Please design the seal that stops air from slipping past the carbon in a fume hood. Filter cassette and fan box stand on each other with no clamps, and each has one seal under its foot: two per hood, 4,000 a year.

The seal lives in a groove that is open downward. The groove's outer edge is 695 × 366 mm with 13 mm corners; it is 7 mm wide and 4 mm deep. The seal must stay in it when the unit is lifted off, and come away from the flat seat below, which is coated steel or moulded plastic.

Only weight closes the joint. The lighter unit is the fan box, 7 kg or 69 N, and that has to bring the groove's rim right down onto the seat. Aim for 25 to 40% squeeze. Air at 15 to 40 °C carries solvent vapour.

The weight available decides the material. The loop covers about 0.017 m², and soft semi-closed-cell EPDM foam needs about 2.5 kPa at a third of squeeze, so 42 N closes it. The fan box brings 69 N. A foam that needed much over 4 kPa would hold the rim off its seat.

The foam is 6 mm thick in a groove 4 mm deep. When the rim lands, the seal is squeezed by 2 mm, a third, and the rim stops it from being crushed further.

In width it is 8 mm for a groove of 7 mm. The 0.5 mm of pinch on each side holds it without glue while the unit is carried, and a worn seal can be pulled out by hand.

It is die-cut from sheet as one closed loop, 696 × 367 mm outside, so there is no butt joint at which air could leak.

The model, in CadQuery:

```python
"""Gasket."""

import cadquery as cq

WALL = 3
FOOT_L = 701
FOOT_W = 372
FOOT_R = 16
GASKET_W, GASKET_T = 8, 6  # soft foam, 2.5 kPa at a third; the fan box's weight gives 4 kPa, so it sinks until its rim lands
GASKET_PINCH = 0.5  # a side, in a groove under the foot

length = FOOT_L - 2 * WALL + 2 * GASKET_PINCH
width = FOOT_W - 2 * WALL + 2 * GASKET_PINCH
radius = FOOT_R - WALL + GASKET_PINCH

opening = (
    cq.Workplane("XY")
    .rect(length - 2 * GASKET_W, width - 2 * GASKET_W)
    .extrude(-GASKET_T)
    .edges("|Z")
    .fillet(radius - GASKET_W)
)

gasket = (
    cq.Workplane("XY")
    .rect(length, width)
    .extrude(-GASKET_T)
    .edges("|Z")
    .fillet(radius)
    .cut(opening)
)

result = gasket
```
